A circuit board drilling machine stands on a tube frame under a stone bed. This part closes the side of the frame against dirt and feet, and comes off so that fitters can reach the levelling mounts.

Heights are from the floor, lengths from the middle of the side.
- Frame: a flat upright tube face with M6 threads at height 215, at -600, 0 and +600 mm.
- Stone above: underside at height 460, overhanging outwards. Its lower part stands 23 mm behind the tube face. The part must touch neither.
- Side housing: its floor reaches in under the stone to 4.5 mm outside the tube face, with its underside at height 430.
- Front and rear covers: upright sheets whose inner faces stand 848 mm either side of the middle. Only their tops, at heights 455 to 457, are folded inwards, and these folded edges stand at 834 mm.
- Leave at least 80 mm open above the floor for cleaning.
- Load: knocks from shoes and trolleys only.
- Dry workshop; 120 a year.

This is a light cover with one fixing line, so it is 2 mm DC01 sheet, laser cut, bent once and powder coated. Its top is 1,666 mm long, which leaves 1 mm to the folded edge at each end. The same length further down leaves an upright slit 15 mm wide open at each end, below the covers' folds, and lets dirt in. From the lower edge up to height 450 the flat sheet is therefore 1,694 mm long, which leaves 1 mm to each cover and 5 mm under their folds. The panel runs from 100 to 457 mm above the floor, 3 mm short of the stone.

The sheet stands 242 mm above its screws, and a flat edge there would flap. The top is therefore folded inwards to a depth of 16 mm. That reaches 14 mm behind the tube face and leaves 9 mm to the stone. The bend has a 2 mm inside radius, equal to the sheet.

Three 6.6 mm holes at height 215 take M6 screws from outside, so one person can remove the panel, which weighs (1,666 x 371 + 28 x 350) x 2 x 7.85 x 10⁻⁶ = 9.9 kg. Its top stands 27 mm above the underside of the housing's floor, so with the screws out it is lowered by at least 30 mm and only then drawn outwards.

The part in CadQuery (millimetres):

```python
"""Side skirt."""

import cadquery as cq

CLEAR = {3: 3.4, 4: 4.5, 5: 5.5, 6: 6.6, 8: 9, 10: 11, 12: 13.5, 16: 17.5, 20: 22}
SHEET = 2
SKIRT_LOW, SKIRT_FOLD = 100, 16
SKIRT_STEP = 450  # up to here the sheet is longer, and reaches under the covers' folds
BED_FRONT = -798
BED_REAR = 898
SLAB_LOW = 460
BED_LOW = 290
TUBE = 120
PAD_T = 15
TUBE_Z = BED_LOW - PAD_T - TUBE / 2

SKIRT_XS = [-600, 0, 600]


def skirt(half):
    """A folded sheet. The bend has an inside radius of SHEET."""
    top = SLAB_LOW - 3
    bend = 2 * SHEET
    return (
        cq.Workplane("YZ")
        .moveTo(0, SKIRT_LOW)
        .lineTo(0, top - bend)
        .tangentArcPoint((bend, top), relative=False)
        .lineTo(SKIRT_FOLD, top)
        .lineTo(SKIRT_FOLD, top - SHEET)
        .lineTo(bend, top - SHEET)
        .tangentArcPoint((SHEET, top - bend), relative=False)
        .lineTo(SHEET, SKIRT_LOW)
        .close()
        .extrude(half, both=True)
    )


panel = skirt((BED_REAR - BED_FRONT) / 2 - SKIRT_FOLD + 1)
panel = panel.union(
    cq.Workplane("XY", origin=(0, 0, SKIRT_LOW)).box(
        BED_REAR - BED_FRONT - 2, SHEET, SKIRT_STEP - SKIRT_LOW, centered=(True, False, False)
    )
)
holes = (
    cq.Workplane("XZ")
    .pushPoints([(x, TUBE_Z) for x in SKIRT_XS])
    .circle(CLEAR[6] / 2)
    .extrude(-SHEET)
)

result = panel.cut(holes)
```
